An elbow cover in two halves encloses the servo that bends a robot's left arm; this is the front half.

Datum: centre of the elbow axis, along y. x to the body, y forward, z up, halves part at y 0.

- Servo: x ±14, y ±17, z −11 to 35. Its 22 mm output faces forward. The bracket that holds it: x ±17, y ±14, z 25 to 66, with screw heads out to x ±19 at z 30.
- Forearm fork: inner face at y 23; it folds 0 to 100° toward the body.
- Forearm cover: about 35 mm inside radius round the joint. Its ear reaches 17 mm above the axis. On the body side its edge starts 55° below the horizontal and rises with the fold.
- Upper arm cover: about 40 mm radius, ends at z 83.5; the elbow twists ±90° under it.
- A 3 mm lead loops out to 28 mm from the z axis, then leaves forward beside the output, at about x −17, z −3.
- Rear half: 2.9 mm screws at x ±24, z 59, in sleeves that end at y 8.
- No load but touch. 1,000 a year.

The forearm's fold decides the outline. At 100° its edge stands 45° above the horizontal on the body side. The sleeve is therefore cut along a plane 48° above the horizontal, which leaves about 3°, or 2 mm. That is a place where a finger can be pinched, so it depends on limiting the servo's torque.

Above the joint the cover is a sleeve of 37.5 mm radius, clear of the lead, up to z 82. It ends 19 mm above the axis, 2 mm over the forearm's ear. Round the axis it becomes a ball of 33 mm radius that turns inside the forearm.

The ball is flattened at y 20.5: about 1 mm of air to the servo inside and 2.5 mm to the fork outside. A 40 mm opening passes the output and, beside it, the lead with about 1.5 mm to spare.

It is moulded in PC-ABS with a 2.4 mm wall. The halves simply butt; two screws into cored bosses line them up.

The part in CadQuery (millimetres):

```python
"""Left elbow front cover. Here z 0 lies 205 above the elbow's axis."""

from math import radians, tan
import cadquery as cq

COVER = 2.4
INSERT_L = 6
TWIST_Z = -122
ELBOW_Z = -205
ELBOW_R = 37.5
ELBOW_BALL = 33
ELBOW_FLAT = 20.5
ELBOW_EAR = 17
ELBOW_NOTCH = 42
JOIN_Y = 8  # where the bosses of two half covers meet
SPIN = cq.Plane(origin=(0, 0, 0), xDir=(0, -1, 0), normal=(-1, 0, 0))  # radius and height of a body of revolution
PILOT, OUTSIDE = 2.3, 6
COVER_SCREWS = [(-24, -146), (24, -146)]  # screws that join the halves (x, z)


def elbow_body(inset):
    """A sleeve, cut away on the side that folds, which ends in a flattened ball."""
    r, end = ELBOW_R - inset, ELBOW_Z + ELBOW_EAR + 2 + inset
    sleeve = (
        cq.Workplane(SPIN)
        .moveTo(0, end - 2)
        .lineTo(r - 5, end)
        .threePointArc((r - 2.6, end + 1.5), (r - 1.6, end + 4))
        .spline([(r - 0.8, -163), (r - 0.2, -141), (r, TWIST_Z + 4)], includeCurrent=True)
        .lineTo(0, TWIST_Z + 8)
        .close()
        .revolve(360, (0, 0), (0, 1))
    )
    notch = (
        cq.Workplane("XY")
        .box(100 + inset, 120, 200, centered=(False, True, True))
        .translate((-inset, 0, 0))
        .rotate((0, 0, 0), (0, 0, 1), 2)
        .rotate((0, 0, 0), (0, 1, 0), ELBOW_NOTCH)
        .translate((0, 0, ELBOW_Z))
    )
    ball_r = ELBOW_BALL - inset
    ball = (
        cq.Workplane(SPIN)
        .moveTo(0, ELBOW_Z - ball_r)
        .threePointArc((ball_r, ELBOW_Z), (0, ELBOW_Z + ball_r))
        .close()
        .revolve(360, (0, 0), (0, 1))
    )
    behind_flat = cq.Workplane("XY").box(200, 200, 200).translate((0, ELBOW_FLAT - inset - 100, ELBOW_Z))
    return sleeve.cut(notch).union(ball.intersect(behind_flat))


def boss(x, z):
    """A cored boss for a thread-forming screw, which widens by its draft."""
    slope = tan(radians(0.6))
    return (
        cq.Workplane("XY", origin=(x, JOIN_Y, z))
        .polyline([
            (PILOT / 2, 0),
            (OUTSIDE / 2, 0),
            (OUTSIDE / 2 + 64 * slope, 64),
            (PILOT / 2 - (64 - INSERT_L) * slope, 64),
            (PILOT / 2, INSERT_L),
        ])
        .close()
        .revolve(360, (0, 0), (0, 1))
    )


# The halves butt, and are lined up by their screws.
front = cq.Workplane("XY").box(200, 100, 400, centered=(True, False, True)).translate((0, 0.01, -200))
cover = elbow_body(0).intersect(front).cut(elbow_body(COVER))

# The seam at the top, whose edge is bevelled outward
seam_z, seam_r = TWIST_Z - 1, ELBOW_R - 1
rise = 6 * tan(radians(20))
below_seam = (
    cq.Workplane(SPIN)
    .polyline([
        (0, -300),
        (100, -300),
        (100, seam_z - rise),
        (seam_r + 6, seam_z - rise),
        (seam_r - 6, seam_z + rise),
        (0, seam_z + rise),
    ])
    .close()
    .revolve(360, (0, 0), (0, 1))
)
cover = cover.intersect(below_seam)

# The round opening in the flat of the ball
opening = cq.Workplane("XZ", origin=(0, ELBOW_FLAT + 1, ELBOW_Z - 3)).circle(40 / 2).extrude(COVER + 3)
cover = cover.cut(opening)

# Bosses, up to the wall
within = elbow_body(0.7)
for x, z in COVER_SCREWS:
    cover = cover.union(boss(x, z).intersect(within))

result = cover
```
